The buffer plate on each end of a car's side beams hangs from an 8 mm tab that lies on the beam's top, held by two M8 × 25 bolts from above, 50 mm apart across the beam and 20 mm from its end. Below the 6 mm top wall these bolts need a thread that nobody has to hold, as a wheel of 200 mm diameter fills the beam there: its axle is 120 mm from the end and 110 mm below the beam's top. Inside, the beam is 88 mm wide with 6 mm corner radii; in one of a car's two beams, 10 mm cheeks on the buffer plate slide in along both side walls, up to 19 mm below the beam's top. Buffer blows press the plate against the beam's end, but the plate also carries a hook, 17 mm out from that end, which reaches under the rail's head and holds the car down if a 1,500 kg pallet tips it as it leaves over the side. The bolts have to take that pull, and keep their clamp through years of knocks and repeated removal, on 600 of these a year.

A 6 mm wall is thin for an M8 thread that is undone again and again, and a loose nut could not be held beside the wheel. So a thicker strip is welded under the wall before the frame is closed up.

It is S235, laser-cut to 30 × 72 × 10 mm, then drilled and tapped M8 at 50 mm. After the tab and the wall, 11 mm of each bolt is left, which fills the 10 mm thread. With the whole pallet, 14.7 kN, on the ends of the chains 210 mm outside one rail, the two hooks on the other rail, 900 mm away, pull with at most 14.7 × 210 / 900 = 3.4 kN together, the car's own weight not counted. The deck is not midway between them and one may touch first, so one hook may have to take it all. From 17 mm outside the beam's end, against bolts 20 mm inside it, that is 3.4 × 17 / 20 = 2.9 kN on the pair: little beside the 15 kN or so to which each M8 bolt of class 8.8 is tightened.

The 88 mm inside width is flat over only 76 mm between the corner radii; at 72 mm the strip lies flat with 2 mm to spare on each side. Centred on the bolts, it ends 35 mm from the beam's end. Its nearest corner stays about 27 mm clear of the tyre. Its underside lies 16 mm below the beam's top, 3 mm above the cheeks, so it must not become much thicker.

The part in build123d (millimetres):

```python
"""Tapped strip."""

from build123d import *

TAB_SCREW = (20, 25)
TAB_NUT = (30, 72, 10)  # a tapped strip welded under the beam's top wall
CUT = Mode.SUBTRACT
X, Y, Z = Vector(1, 0, 0), Vector(0, 1, 0), Vector(0, 0, 1)
BOTH = (-1, 1)


def at(x, y, z, up=Z, right=None):
    """A place whose own z points along up and whose own x along right."""
    return Plane((x, y, z), x_dir=right or (Y if abs(up.X) > 0.5 else X), z_dir=up).location


def rods(axis, spots, d, a, b, mode=Mode.ADD):
    """Cylinders along "x", "y" or "z" from a to b; spots give the other two coordinates in the order x, y, z."""
    k = "xyz".index(axis)
    with Locations(*[at(*p[:k], (a + b) / 2, *p[k:], (X, Y, Z)[k]) for p in spots]):
        Cylinder(d / 2, abs(b - a), mode=mode)


def drill(axis, spots, d, a=-3000, b=3000):
    rods(axis, spots, d, a, b, CUT)


def outline(points, r=0):
    with BuildSketch() as sketch:
        with BuildLine():
            Polyline(*points, close=True)
        make_face()
        if r:
            fillet(sketch.vertices(), r)
    face = sketch.sketch.face()
    return face if face.normal_at().Z > 0 else -face


def oblong(x0, x1, y0, y1, r=0):
    return outline([(x0, y0), (x1, y0), (x1, y1), (x0, y1)], r)


def centred(w, h, r=0):
    return oblong(-w / 2, w / 2, -h / 2, h / 2, r)


def prism(face, axis, a, b, mode=Mode.ADD):
    """Extrudes a sketch along an axis from a to b; the sketch's own axes are the other two, in the order x, y, z."""
    plane, way = {"x": (Plane.YZ, X), "y": (Plane.XZ, Y), "z": (Plane.XY, Z)}[axis]
    extrude(Pos(way * min(a, b)) * (plane * face), amount=abs(b - a), dir=way, mode=mode)


def plate(face, t, *holes):
    """A flat plate on z = 0; each of holes is (diameter, spots)."""
    with BuildPart() as p:
        prism(face, "z", 0, t)
        for d, spots in holes:
            drill("z", spots, d)
    return p.part


result = plate(centred(*TAB_NUT[:2], 3), TAB_NUT[2], (8, [(0, s * TAB_SCREW[1]) for s in BOTH]))
```
